In a robot joint, a hollow motor shaft turning at 2,400 rpm needs its front bearing held true to an aluminium motor case, and the gear's grease kept out of the motor, whose air gap is only 0.5 mm. Measured from a ledge in the case towards the gear, the case offers a 143 mm bore 7 mm deep; the 50 x 65 x 7 mm ball bearing lies with its motor side level with the ledge, and a 50 x 65 x 8 mm lip seal goes on the gear side of it. More than 8 mm from the ledge everything must stay within 110 mm diameter, joints run warm, and 600 pieces are made yearly.

Bearing and seal have the same 65 mm outside, so one turned piece can hold both in line. 6061 expands with the aluminium case, which keeps the fit when the joint is warm.

A disc of 143 mm and 4 mm thickness fills the case's bore and rests on its ledge. Its play is 0.03 mm, a small part of the air gap. Retaining compound fixes it there and seals the joint.

From the disc, a hub 73 mm across reaches towards the gear, with 4 mm walls round the 65 mm bores. It is 18 mm long in all: 7 for the bearing, 3 for a lip between, 8 for the seal. The lip narrows to 62 mm and stops bearing and seal from either side. The bearing's steel ring has 0.03 mm play in its bore, and about 0.03 mm more when the joint is 40 °C warmer, so retaining compound must fix it too; the seal is pressed in. So neither needs a retaining ring.

The part in build123d (millimetres):

```python
"""Shoulder bearing seat. The case's ledge is at z = 63, and the gear lies below it, towards z = 0."""

from math import radians, tan
from types import SimpleNamespace
from build123d import *

SEAM = 1
LEAD_IN = 0.5
FIT = 0.03
COLLAR_FIT = 0.02  # so close that the radial screws draw each collar tight on its pilot, and friction carries the link
PILOT = 5
COLLAR_FLOOR = 10
BEARING_W = 7
SEAT_PLATE = 5
LIP = 3
RELIEF = 1
SHAFT_STUB = 5.5
HEAD_POST = 15
BOARD_POST = 8
BRIDGE_POST = 18
PCB = 1.6
BRAKE_LEAD_ANGLE = 266
ENCODER_LEAD_ANGLE = 243
BRIDGE_T = 3
GUARD_GRIP = 3
PIPE_WALL = 0.5
PIPE_STOP = 2
AIR_NECK_WALL = 3
AIR_ROOF = 1.5
PUSH_IN = {8: (12, 10, 15.5, 3), 10: (15, 12, 19, 3.5)}  # push-in cartridge by hose: its seat's bore and depth, depth of the hose's stop, height of its release ring
PAD_GAP = 1
BAND_T = 0.5


def joint_size(**sizes):
    """One size of joint. z runs along its axis, from the output face into the housing; the side branch points along +x."""
    j = SimpleNamespace(**sizes)
    j.collar = j.band - SEAM
    j.band_r = j.branch_r - BAND_T
    j.wave_z = PILOT + 1
    j.shaft_z = j.wave_z + j.counterface
    j.bearing_z = j.gear_l + SEAT_PLATE - BEARING_W
    j.seal_z = j.bearing_z - LIP - j.seal_w
    j.ledge_z = j.gear_l + j.case_flange
    j.floor_z = j.ledge_z + j.ledge
    j.stator_z = j.gear_l + SEAT_PLATE + 2
    j.stack_z = j.stator_z + j.end_turn
    j.lead_z = j.stack_z + j.stack + j.end_turn
    j.wall_z = j.lead_z + 2
    j.back_z = j.wall_z + BEARING_W + LIP
    j.brake_top = j.back_z + j.brake_h
    j.shaft_end = j.brake_top + SHAFT_STUB
    j.head_z = j.brake_top + HEAD_POST
    j.board_z = j.head_z + PCB + BOARD_POST
    j.tube_end = j.board_z + PCB + 1 + GUARD_GRIP
    j.bridge_z = j.board_z + PCB + BRIDGE_POST
    j.air_z = j.bridge_z + BRIDGE_T
    j.case_d = j.stator_d + 2 * j.case_wall
    j.seat_d = j.stator_d + 3
    j.spigot_d = j.spline_d + 4
    j.pilot_r = (j.flange_d - COLLAR_FIT) / 2
    j.throat_d = j.flange_d - 2 * COLLAR_FLOOR
    j.sink_h = j.board_z - PAD_GAP - j.back_z
    j.case_thread = j.case_screw[1] - (j.ledge_z - j.ring_z) + 2
    j.radial_thread = j.radial_screw[1] - (j.band_r - 1 - j.flange_d / 2) + 0.5 * j.radial_screw[0]
    return j


def air_head(name, pipe, hose, ear_pcd, ear_angles, port_z=0, height=0, dip=0, stop=PIPE_STOP):
    """One kind of head. It stands on z = 0, and the pipe comes from below and ends short of stop.
    An elbow's hose leaves the axis at port_z, along +x and dip degrees downward; a coupling's leaves along +z."""
    h = SimpleNamespace(name=name, pipe=pipe, hose=hose, ear_pcd=ear_pcd, ear_angles=ear_angles, port_z=port_z, angled=port_z > 0, dip=dip, stop=stop)
    h.seat_d, h.seat_l, h.hose_l, h.ring_l = PUSH_IN[hose]
    h.width, h.neck_d, h.way_d = 2 * hose, pipe + 2 * AIR_NECK_WALL, pipe - 2 * PIPE_WALL
    setback = round(hose / 2 * tan(radians(dip)))  # keeps a raked hose's end out of the pipe's air way
    h.reach = h.hose_l + (pipe / 2 - 1 + setback if h.angled else stop + 2)
    h.height = height or h.reach
    h.way_l, h.way_top = h.reach - setback / 2, min(port_z + pipe / 2, h.height - AIR_ROOF)
    h.port = Pos(0, 0, port_z) * Rot(Y=90 + dip if h.angled else 0) * Pos(0, 0, h.reach)
    return h


LARGE_ELBOW = air_head("Large air elbow", 8, 10, 54, (90, 270), port_z=10, height=20)
LARGE = dict(kit="Large", tube_d=35, tube_bore=32, tube_bearing=(44, 5), shaft_bore=37, hub_d=48, journal=50, bearing_d=65, seal_w=8, v_ring=(4, 6), counterface=0,
             brake_d=110, brake_h=18, head_d=102, brake_screw=(4, 25), post_pcd=92, inner_ring_d=56, outer_ring_d=72, air=LARGE_ELBOW,
             board_d=140, board_flat=58, lead_w=12, lead_r=63, bridge_x=42, tab=(25, 235), tie_lean=35, motor_pins="UVWUVW",
             plugs={"branch": (42, 269), "tube": (48, 216), "motor": (44, 148), "brake": (65, BRAKE_LEAD_ANGLE), "encoder": (64, ENCODER_LEAD_ANGLE),
                    "branch signals": (58, 66), "tube signals": (62, 222)})
SHOULDER = joint_size(name="Shoulder", barrel_r=99, branch_r=99, mouth=123, neck=131, blend=5, band=26, wall=6,
                      cap_r=96, cap_bore=180, rim=46, slant=30, crown=120, rim_top=106, cap_corner=15, cap_dome=4000,
                      gear_d=190, gear_l=58, ring_z=19, spline_d=152, spline_bore=118, wave_w=20, ratio=160,
                      case_pcd=178, case_screws=12, case_screw=(6, 60), case_flange=8, case_wall=4, ledge=22, ledge_bore=164, pin=5, assembly_screw=4,
                      flange_d=160, flange_pcd=138, flange_pocket=102, flange_screw=(6, 30), radial_screw=(10, 35),
                      stator_d=140, stator_bore=88, stack=26, end_turn=8, **LARGE)


def half_section(points, edge=LEAD_IN):
    """The sketch of a turned piece, from (radius, z) or (radius, z, corner radius); square outer corners get a lead-in chamfer."""
    spots = [Vector(p[0], p[1]) for p in points]
    sense = sum(a.cross(b).Z for a, b in zip(spots, spots[1:] + spots[:1]))
    outline = []
    for given, before, here, after in zip(points, spots[-1:] + spots, spots, spots[1:] + spots[:1]):
        come, go = here - before, after - here
        if edge and len(given) == 2 and here.X > 0 and come.cross(go).Z * sense > 0 and abs(come.dot(go)) < 1e-6:
            size = min(edge, 0.3 * come.length, 0.3 * go.length)
            outline += [here - come.normalized() * size, here + go.normalized() * size]
        else:
            outline.append(here)
    with BuildSketch(Plane.XZ) as sketch:
        Polygon(*(outline if sense > 0 else outline[::-1]), align=None)
        for r, z, radius in (p for p in points if len(p) == 3):
            fillet(sketch.vertices().sort_by_distance((r, z, 0))[0], radius)
    return sketch.sketch


def turn(points, edge=LEAD_IN, mode=Mode.ADD, at=Location()):
    revolve(at * half_section(points, edge), Axis.Z.located(at), mode=mode)


j = SHOULDER

r, bearing, out, top = j.bearing_d / 2, (j.bearing_d + FIT) / 2, (j.seat_d - FIT) / 2, j.gear_l + SEAT_PLATE
with BuildPart() as seat:
    turn([(r, j.seal_z), (r + 4, j.seal_z), (r + 4, j.gear_l + RELIEF), (out, j.gear_l + RELIEF), (out, top), (bearing, top), (bearing, j.bearing_z), (r - 1.5, j.bearing_z),
          (r - 1.5, j.bearing_z - LIP), (r, j.bearing_z - LIP)])

result = seat.part
```
